An air cylinder rocks a few degrees on this pin at every stroke. The pin passes through two bracket ears, each 6 thick and 73 apart over their outer faces, with 14 mm reamed seats. Between them sits the cylinder's fork: two lugs from 14 to 30 mm either side of the middle.

The load is 1,178 N, reversing, in dust and with little or no grease. The pin must not creep out either way.

Access decides much here. One end is open. At the other a rail stands 14 from the ear, so a tool can only come from above. The cylinder should come out without unbolting its bracket. Quantity: 80 a year.

Rocking in dust wears a soft pin, so this one is hardened shafting, ground to 13.96 for 0.04 of play in the 14 mm seats, and nickel plated. Strength is no issue. Half the load on an 11.5 mm arm between lug and ear gives 589 x 11.5 / 267 mm³ = 25 MPa.

A head would need turning from thicker bar. Two grooves do the same work, 74 apart, which leaves 1 mm of end play over the ears.

The grooves differ because the access does. The open end has one of 13.4 x 1.1 for a circlip, fitted on the bench, which then serves as the head. The end by the rail has one of 12 x 1.35 for an E-clip, which is pushed on and pulled off sideways, from above.

Beyond each groove 2.6 mm of the pin remains as a shoulder. Both ends are chamfered 0.7 to find the seats.

The part in CadQuery (millimetres):

```python
"""Pivot pin."""

import cadquery as cq

PIN_D, PIN_PLAY, PIN_TIP = 14, 0.04, 2.6
CIRCLIP_GROOVE = (13.4, 1.1)  # DIN 471 14 x 1 on the outer end: fitted on the bench, it is the pin's head
E_CLIP_GROOVE = (12, 1.35)
BRACKET_T = 6
BRACKET_IN = 61
BRACKET_OUT = BRACKET_IN + 2 * BRACKET_T
PIVOT_GRIP = BRACKET_OUT + 1


def turned(outline):
    """A solid of revolution from (radius, place along the axis) pairs."""
    return cq.Workplane("XZ").polyline(outline).close().revolve(360, (0, 0), (0, 1))


grip = PIVOT_GRIP

radius, start = (PIN_D - PIN_PLAY) / 2, grip / 2


def half(floor, wide):
    end = start + wide + PIN_TIP
    return [
        (radius, start),
        (floor / 2, start),
        (floor / 2, start + wide),
        (radius, start + wide),
        (radius, end - 0.7),
        (radius - 0.7, end),
        (0, end),
    ]


result = turned(half(*E_CLIP_GROOVE) + [(r, -z) for r, z in reversed(half(*CIRCLIP_GROOVE))])
```
